- Encloses a spinning encoder disc, spaces the circuit board above it and guides the board's LED.
- Datum: the board's underside, z = 0; the board is 43 mm round.
- The metal housing's top lies at −11.4 mm. Round it runs a step, 1 mm lower, outside a 40.5 mm spigot. Beyond y = −16.2 a notch, 12.6 mm wide, cuts through top, spigot and step; the sensor's board, 19.9 mm in radius, lies over it.
- Four M2 screws pass from board to housing on an 18.5 mm radius, at 45° and every 90°.
- The disc is 31 mm across, with its top at −7.05 mm.
- The LED stands at y = −13, 0.3 mm off the board: rim 5.4 × 1 mm, can 4.7 mm, lens tip at −6.5 mm. Its index tab points at 45° from x, and the slot for it must be 1.8 mm wide.
- A socket strip, 11.4 × 2.1 mm, hangs from the board at y = −17.8.
- Keep within 43.5 mm across. Near 95 °C; 20,000 a year.

One moulding can be wall, spacer and lamp holder. PBT with 30% glass stays stiff and keeps its size near 95 °C, and it insulates the LED's steel can.

The wall is 43 mm across, 1.35 mm thick at the board and 1.05 mm at the foot, where it slips over the housing's spigot and closes on the step. Across the housing's notch it has no step to close on, and a slit of 0.4 mm stays open between the wall and the sensor's board; there the motor's gasketed cover must keep the dust out. Four posts, 4.4 mm across and 11.4 mm long, carry the screws' force from board to housing, so the thin wall needn't. They stand 0.8 mm outside the disc and are tied to the wall.

On one side a 1.4 mm shelf carries a 6.8 mm tube for the LED. Its bore gives the can 0.1 mm of play, and a well above takes the rim, with a slot that admits the tab in one position only. The tube ends 1.65 mm above the disc. A slot in the shelf lets the socket strip through.

The mould parts at the board's face. Wall, posts and screw holes are all tapered to draw away from it.

The model, in CadQuery:

```python
"""Dust ring. Hangs from z = 0, where the encoder board lies on it."""

import math
import cadquery as cq

BRACKET_END_AT = 95
HOUSING_H = 8.3
REBATE = 1
ENCODER_D, RING_ID, RING_TOP_WALL = 43, 40.6, 1.35
DETECTOR_AT = BRACKET_END_AT + HOUSING_H
TRACK_R = 13
MAIN_AT = 114.7
RING_SCREW_R = 18.5
RING_BOSS_D = 4.4
M2_HOLE = 2.2
HOLDER_W, HOLDER_T, HOLDER_D, HOLDER_H = 17, 1.4, 6.8, 5.4
LED_D = 4.7
LED_RIM = 5.4
LED_RIM_T = 1
LED_TAB_ANGLE = 45
TAB_SLOT_W, TAB_SLOT_R = 1.8, 3.6  # takes the largest TO-18 tab
LED_LIFT = 0.3  # keeps the steel can off the board's pads
LED_WELL = LED_LIFT + LED_RIM_T + 0.1
HEADER_R = 17.8
HEADER_PINS = 9
HEADER_PITCH = 1.27
HEADER_W = 2.1


def polar(r, angle):
    return r * math.cos(math.radians(angle)), r * math.sin(math.radians(angle))


def slope(depth, angle):
    return depth * math.tan(math.radians(angle))


def downward(z):
    """A sketch plane that faces -z; its y is reversed."""
    return cq.Plane(origin=(0, 0, z), xDir=(1, 0, 0), normal=(0, 0, -1))


def bore(d, depth, taper=0):
    """A hole or pin down from z = 0, of diameter d at the top."""
    return (
        cq.Workplane("XZ")
        .polyline([(0, 0), (d / 2, 0), (d / 2 - slope(depth, taper), -depth), (0, -depth)])
        .close()
        .revolve(360, (0, 0, 0), (0, 1, 0))
    )


def led_well():
    """Room for the LED's rim and its tab, below z = 0."""
    x, y = polar(TAB_SLOT_R / 2, LED_TAB_ANGLE)
    rim = cq.Workplane("XY").center(0, -TRACK_R).circle(LED_RIM / 2 + 0.1).extrude(-LED_WELL)
    tab = (
        cq.Workplane("XY")
        .center(x, y - TRACK_R)
        .slot2D(TAB_SLOT_R + TAB_SLOT_W, TAB_SLOT_W, LED_TAB_ANGLE)
        .extrude(-LED_WELL)
    )
    return rim.union(tab)


posts, r = MAIN_AT - DETECTOR_AT, ENCODER_D / 2
ring = (
    cq.Workplane("XZ")
    .polyline([(r - RING_TOP_WALL, 0), (r, 0), (r - 0.15, -posts - REBATE), (RING_ID / 2, -posts - REBATE)])
    .close()
    .revolve(360, (0, 0, 0), (0, 1, 0))
)

# four screw posts, tied to the wall
boss_r = RING_BOSS_D / 2
post = (
    cq.Workplane(downward(0))
    .moveTo(0, -boss_r)
    .lineTo(boss_r, -boss_r)
    .lineTo(boss_r, boss_r)
    .lineTo(0, boss_r)
    .threePointArc((-boss_r, 0), (0, -boss_r))
    .close()
    .extrude(posts, taper=0.6)
)
screw_spots = cq.Workplane("XY").polarArray(RING_SCREW_R, 45, 360, 4)
ring = ring.union(screw_spots.eachpoint(post.val()))

# the shelf for the LED, with a slot for the socket strip
shelf_block = (
    cq.Workplane("XY")
    .center(0, HOLDER_D / 2 + 1 - TRACK_R - HOLDER_W / 2)
    .rect(HOLDER_W, HOLDER_W)
    .extrude(-HOLDER_T)
    .edges("|Z")
    .fillet(2)
)
header_slot = (
    cq.Workplane("XY")
    .center(0, -HEADER_R)
    .rect(HEADER_PINS * HEADER_PITCH + 0.6, HEADER_W + 0.5)
    .extrude(-HOLDER_T)
    .edges("|Z")
    .fillet(0.3)
)
shelf = (
    cq.Workplane("XY")
    .circle(r - RING_TOP_WALL / 2)
    .extrude(-HOLDER_T)
    .intersect(shelf_block)
    .cut(header_slot)
)

result = (
    ring.union(shelf)
    .union(bore(HOLDER_D, HOLDER_H, 1).translate((0, -TRACK_R, 0)))
    .cut(bore(LED_D + 0.1, HOLDER_H).translate((0, -TRACK_R, 0)))
    .cut(led_well())
    .cut(screw_spots.eachpoint(bore(M2_HOLE, posts, -0.6).val()))
)
```
